- Job: cross member at the rear of a table's welded base. A sheet-steel mast stands against it, and the sinking deck carriage lands on it.
- Datum: the mast's rear face, at the level of the side rails' flanges, in the middle.
- Side rails: their flanges carry this part. Their upright legs are 521 mm apart inside, with a 6 mm root radius.
- Mast: 521 mm wide, lower edge 12 mm above the datum, to be joined to this part.
- Two guide tracks stand on it, 166 to 206 mm each side of the middle, 12.5 to 62.5 mm in front of the datum.
- Two 5 mm carriage plates land on it, 209 to 214 mm from the middle. Their feet reach from 18.5 mm to beyond 100 mm in front.
- Loads, from a grounded overload: 2,200 N rearwards at each track; about 750 N in all from the carriage plates.
- Room behind the datum: 10 mm. 600 a year.

One section has to give a wall behind the mast and a ledge in front of it, which is what an angle does. I take 65 x 50 x 6 in S235, sawn to 521 mm to fit between the side rails.

The upright leg overlaps the mast's back by 38 mm for welding. The flange reaches 59 mm forward under the tracks, all but their front 3.5 mm, and gives each carriage plate about 35 mm to land on.

If the rail alone took the tracks' rearward push, it would bend with 2,200 N × 74.5 mm = 164 N·m. On 6,200 mm³ that is 26 MPa.

Rolled side rails have a round root, and a square end would ride up on it. So both ends are coped 7 x 7 mm on the mill across the full width, which clears the 6 mm radius and lets the flange lie flat.

The part in CadQuery (millimetres):

```python
"""Rear rail. Origin: middle of the lower rear edge, 6 mm behind the mast's rear face; +Y points to the table's front."""

import cadquery as cq

BASE_W = 533
RAIL_H, RAIL_W, RAIL_T = 50, 65, 6  # rolled angle; its R6 root and round toes are left square, and all that meets it clears them
COPE = 7
SIDES = (-1, 1)


def angle(width, height, t, length):
    return (
        cq.Workplane("YZ")
        .polyline([(0, 0), (width, 0), (width, t), (t, t), (t, height), (0, height)])
        .close()
        .extrude(length / 2, both=True)
    )


copes = (
    cq.Workplane("XY")
    .pushPoints([(s * (BASE_W / 2 - RAIL_T), RAIL_W / 2) for s in SIDES])
    .box(2 * COPE, RAIL_W, 2 * COPE)
)

result = angle(RAIL_W, RAIL_H, RAIL_T, BASE_W - 2 * RAIL_T).cut(copes)
```
